- Seals the rear cap of a servo motor to its housing, to IP65.
- Both faces are flat. Solid stops on the cap hold them 1.15 mm apart.
- Stops: 5 mm in diameter, round the cap's M3 screws at (±26.5, ±16) from the shaft axis. Water can reach them along the screws.
- Housing face: 60 mm square, its corners relieved to 19.5 mm from the centre planes with a 5 mm inside radius; bore 54 mm at its mouth.
- Four lugs with screws lie on the same face, up to 27.7 mm above and below the axis. The gasket must pass outside them.
- Cap wall above it: 2 mm thick. It turns inward round the screws: behind the cap's flange its outside is recessed from 23.2 mm to either side of the axis and 12.5 mm above and below it, with a 3.6 mm inside radius.
- About 100 °C; opened rarely, for service.
- 20,000 a year.

The gap is fixed at 1.15 mm, so the screws cannot change the squeeze. A 1.5 mm sheet is compressed by 23 %, and by 14 to 31 % if it varies by 0.1 mm and the gap by 0.05 mm. FKM keeps its spring at 100 °C. A water jet cuts the outline and all openings from flat sheet. A steel-rule die will not do: outside each stop hole only 0.85 mm of rubber is left, too little between two blades in a sheet 1.5 mm thick.

The outside follows the housing, 0.1 mm inside its edge. Along the top and bottom the band is 1.9 mm wide and passes the lugs with 0.3 mm to spare. It widens at the four screws and surrounds each stop, leaving about 1.4 mm of rubber on the housing's face between stop and bore. Water that creeps down a screw is held there. This is the narrowest part of the seal.

The stop holes are 5.1 mm, so the stops also locate the gasket while the cap is put on.

The model, in OpenSCAD:

```openscad
// Cap gasket.

$fn = 96;

SIDE = 60;
HALF = SIDE / 2;
RELIEF = 19.5;  // the long corner reliefs, from the centre planes
RELIEF_R = 5;
EDGE_R = 1.2;
TIE_SPOTS = [for (a = [1, -1], b = [1, -1]) [a * 26.5, b * 16]];  // the cap's screws
GASKET_T = 1.5;
CAP_WALL = 2;
CAP_STOP_D = 5;
RECESS_SIDE = 23.2;
RECESS_HIGH = 12.5;
RECESS_R = 3.6;
eps = 0.01;

// What is cut from the four corners of the square frame, from (side, high) outward.
module corner_cuts(side, high, radius) {
    for (a = [1, -1], b = [1, -1])
        translate([a * (side + HALF / 2), b * (high + HALF / 2)])
            offset(r = radius)
                square(HALF - 2 * radius, center = true);
}

// The section of the body: a square with relieved corners and, behind the cap's flange, screw recesses.
module frame_outline(inset = 0, recessed = false, edge = EDGE_R) {
    offset(r = edge) offset(delta = -edge)
        difference() {
            square(SIDE - 2 * inset, center = true);
            corner_cuts(RELIEF - inset, RELIEF - inset, RELIEF_R + inset);
            if (recessed)
                corner_cuts(RECESS_SIDE - inset, RECESS_HIGH - inset, RECESS_R + inset);
        }
}

module gasket() {
    difference() {
        linear_extrude(GASKET_T)
            frame_outline(0.1);
        translate([0, 0, -eps])
            linear_extrude(GASKET_T + 2 * eps) {
                frame_outline(CAP_WALL, true, 0.6);
                for (p = TIE_SPOTS)
                    translate(p)
                        circle(CAP_STOP_D / 2 + 0.05);
            }
    }
}

gasket();
```
